Between a gearmotor and the screw or worm that it turns, something must take the thrust and guide the shaft; five drives in each robotic hand need it. Depths count from the motor's face into an aluminium housing. The housing has a 12.02 mm bore 0.8 mm deep, then an M11 x 0.5 thread to 5.3 mm. A 4 x 9 x 4 mm ball thrust bearing must rest at 4.5 mm. The hardened or stainless shaft is 4 mm across and starts at 0.2 mm; a slot for the motor's tang cuts through its first 2.3 mm. Thrust toward the motor reaches 217 N, at up to 1,200 rpm, in grease. It goes in from the motor's side, before the motor, and must come out again. A pair of hands takes ten, so 1,500 are needed a year.

One part can be both bearing seat and bush, so the gland is phosphor bronze. It is turned, threaded and reamed in one chucking, which keeps thread, bore and end face true to each other.

A flange, 11.98 mm across and 0.8 mm thick, centres it in the housing's bore and stops it at the right depth; the thread alone would leave it loose sideways. A 0.9 mm relief behind the flange lets it seat fully. The inner end lies at 4.5 mm and carries the bearing's washer. About 2.5 mm of thread holds: five turns with 45 mm² of flank, or 5 MPa at 217 N.

The bore is 4.03 mm, but opens to 4.5 mm over the first 2.5 mm. The slotted end of the shaft turns there without touching, and only the whole journal runs on the bronze. The motor leaves no room for a hexagon, so two 1.5 mm holes, 7.4 mm apart, take a pin spanner.

CAD program (build123d, mm):

```python
"""Gland. Screwed home on its flange, it backs a thrust bearing and guides the journal; in the motor's frame."""

from math import acos, sin, tan
from build123d import *

RUNNING = 0.03
LEAD_IN = 0.3
MOTOR_D = 12
MOTOR_PLAY = 0.02
DRIVE_SLOT_DEPTH = 2.5
GLAND_D = 11
GLAND_LENGTH = 4.5
GLAND_FLANGE = 0.8
GLAND_RELIEF = 0.9
GLAND_MOUTH_D = 4.5
SPANNER_HOLES, SPANNER_HOLE_D = (-3.7, 3.7), 1.5
JOURNAL_D = 4


def outline(corners):
    """A face from its corners, each sharp or rounded."""
    points, path = [Vector(c[0], c[1]) for c in corners], []
    for k, corner in enumerate(corners):
        at = points[k]
        if len(corner) == 2:
            path.append([at])
            continue
        back, on = (points[k - 1] - at).normalized(), (points[(k + 1) % len(points)] - at).normalized()
        half = acos(back.dot(on)) / 2
        run, rise = corner[2] / tan(half), corner[2] / sin(half) - corner[2]
        path.append([at + back * run, at + (back + on).normalized() * rise, at + on * run])
    edges = []
    for part, following in zip(path, path[1:] + path[:1]):
        if len(part) == 3:
            edges.append(Edge.make_three_point_arc(*part))
        if (part[-1] - following[0]).length > 1e-6:
            edges.append(Edge.make_line(part[-1], following[0]))
    face = Face(Wire(edges))
    return face if face.normal_at().Z > 0 else -face


def disc(centre, radius):
    return Pos(*centre) * Face(Wire.make_circle(radius))


def spun(profile, at=Plane.XY, mode=Mode.ADD):
    """Revolves an (r, z) profile about the plane's normal."""
    return revolve(at * (Plane.XZ * outline(profile)), Axis(at.origin, at.z_dir), mode=mode)


def drilled(d, at, way, depth):
    extrude(Plane(at, z_dir=way) * disc((0, 0), d / 2), depth, mode=Mode.SUBTRACT)


def gland_profile():
    bore, r, flange, neck = (JOURNAL_D + RUNNING) / 2, GLAND_D / 2, (MOTOR_D - MOTOR_PLAY) / 2, GLAND_FLANGE + GLAND_RELIEF
    return [(bore, GLAND_LENGTH), (r - LEAD_IN, GLAND_LENGTH), (r, GLAND_LENGTH - LEAD_IN), (r, neck), (r - 0.4, neck), (r - 0.4, GLAND_FLANGE), (flange, GLAND_FLANGE), (flange, 0), (bore, 0)]


with BuildPart() as gland:
    spun(gland_profile())
    drilled(GLAND_MOUTH_D, (0, 0, 0), (0, 0, 1), DRIVE_SLOT_DEPTH)
    for x in SPANNER_HOLES:
        drilled(SPANNER_HOLE_D, (x, 0, 0), (0, 0, 1), GLAND_LENGTH)

result = gland.part
```
